On a transformer with two line voltages, the blade left unwired stays live at up to 265 V nominal, and this part covers it. The blade is 6.35 mm wide and 0.81 mm thick and stands 9 mm out of a flat plastic cover, the datum; it has a 1.8 mm hole at 4.5 mm and 0.9 mm chamfers at its tip's corners, and the next blade, centred 9.6 mm away across its width, wears a receptacle 8 mm wide. A fitter pushes the part on by hand and may move it to the other blade, it must not shake off in transport, the air runs from -30 to 60 °C, and 200,000 are needed a year.

The part has to grip, come off by hand and go on again, so it is moulded in soft TPU.

Its slit is 5.95 mm wide at the mouth, 0.4 mm less than the blade. The blade's chamfers stretch it open, and the stretch holds it. Across the thickness the slit is 1.3 mm, so the flat faces do not drag.

A pip on each wall, 4.5 mm up, reaches 0.3 mm into the blade's hole as a second hold against shaking. The pips have 45 degree flanks, so they ride out under a firm pull and strip off the mould's core.

The slit is 10 mm deep for 9 mm of blade, which lets the cap sit down on the cover and leave no metal bare. Outside it is 8.4 x 3.4 x 11 mm. That gives walls of at least 1 mm and leaves about 1.2 mm to the next receptacle once the blade has stretched it.

CAD program (OpenSCAD, mm):

```openscad
// Tab cap.

$fn = 96;

STACK = 16;
FACE = STACK / 2;
DRAFT = 0.5;
LUG_Z = FACE + 0.2;  // the cover's rim, above the middle of the transformer's core
RAIL_TO = 20;
TAB_W = 6.35;
TAB_T = 0.81;
TAB_L = 12.5;
DETENT_D = 1.8;
DETENT_BACK = 4.5;
CAP_W = 8.4;
CAP_T = 3.4;
CAP_L = 11;
CAP_R = 0.8;
CAP_END = 1;
CAP_SLIT = 1.3;
CAP_STRETCH = 0.4;
PIP_BITE = 0.3;
PIP_RAMP = 45;
COVER_D = 15.3;
COVER_TOP = LUG_Z + COVER_D;
CORNER_R = 0.2;

eps = 0.01;

// Hull of a corner post set at each corner of an x by y rectangle, r in from its sides
module corners(x, y, r) {
    hull()
        for (sx = [-1, 1], sy = [-1, 1])
            translate([sx * (x / 2 - r), sy * (y / 2 - r), 0])
                children();
}

// Drafted corner post with a rounded top edge
module cap_post() {
    fillet_r = CAP_R / 2;
    fillet_z = CAP_L - fillet_r;
    fillet_x = CAP_R - fillet_z * tan(DRAFT) - fillet_r / cos(DRAFT);
    steps = 24;
    rotate_extrude()
        polygon(concat(
            [[0, 0], [CAP_R, 0]],
            [for (i = [0 : steps])
                let (a = DRAFT + (90 - DRAFT) * i / steps)
                [fillet_x + fillet_r * cos(a), fillet_z + fillet_r * sin(a)]],
            [[0, CAP_L]]
        ));
}

module slit() {
    depth = CAP_L - CAP_END;
    corners(CAP_SLIT, TAB_W - CAP_STRETCH, CORNER_R)
        translate([0, 0, -eps])
            cylinder(
                h = depth + eps,
                r1 = CORNER_R + eps * tan(DRAFT),
                r2 = CORNER_R - depth * tan(DRAFT)
            );
}

module pip() {
    height = (CAP_SLIT - TAB_T) / 2 + PIP_BITE;
    translate([-CAP_SLIT / 2, 0, RAIL_TO + TAB_L - DETENT_BACK - COVER_TOP])
        rotate([0, 90, 0])
            cylinder(
                h = height,
                r1 = DETENT_D / 2,
                r2 = DETENT_D / 2 - height * tan(PIP_RAMP)
            );
}

module cap() {
    difference() {
        corners(CAP_T, CAP_W, CAP_R) cap_post();
        // The slit is narrower than the blade, whose chamfers stretch it
        slit();
    }
    // A pip on each wall drops into the blade's detent hole
    pip();
    mirror([1, 0, 0]) pip();
}

cap();
```
